A switch lever pushes and pulls its connecting rod through this pin, with up to 670 N and about half a turn of relative motion. The rod's end is a flat 3.8 mm thick with an 8.1 mm eye. On each side lies a steel plate 2.28 mm thick, and the pin must hold the plates' inner faces 4.4 mm apart. Each plate has a 6.2 mm hole with a 90° countersink, 8.2 mm across at the outer face. The joint is permanent, and nothing may project beyond the plates. It runs indoors, a few times a day, and 3,000 are needed annually.

One pin can be bearing, distance piece and rivet at once. The middle is a journal of 7.94 mm diameter and 4.4 mm length. Its shoulders set the plates apart and leave the rod's flat 0.6 mm of side play, while the eye has 0.16 mm of running clearance.

Each end is a thinner tenon that is riveted to fill the 6.2 mm hole and its countersink, finishing flush at 9.0 mm overall. The metal must flow without cracking, so I use soft C10C, turned from bar and zinc-plated before riveting.

The load is small for this size. In double shear it is 670/(2 x 30.2) = 11 MPa, and the pressure in the rod's eye is 670/(7.94 x 3.8) = 22 MPa.

The model, in FreeCAD:

```python
"""Rod pin."""

import FreeCAD as App
import Part
from FreeCAD import Vector

PLAY = 0.2
PIN_D = 6
ROD_JOURNAL = 7.938
SECTOR_GAP = 4.4
SECTOR_T = 2.28
SECTOR_SINK = 1

r, half = (PIN_D + PLAY) / 2, SECTOR_GAP / 2 + SECTOR_T

# both ends are riveted flush
head = Part.makeCone(r, r + SECTOR_SINK, SECTOR_SINK, Vector(0, 0, half - SECTOR_SINK))
tail = head.mirror(Vector(0, 0, 0), Vector(0, 0, 1))
pin = Part.makeCylinder(r, 2 * half, Vector(0, 0, -half))
journal = Part.makeCylinder(ROD_JOURNAL / 2, SECTOR_GAP, Vector(0, 0, -SECTOR_GAP / 2))

result = pin.multiFuse([head, tail, journal]).removeSplitter()
Part.show(result)
```
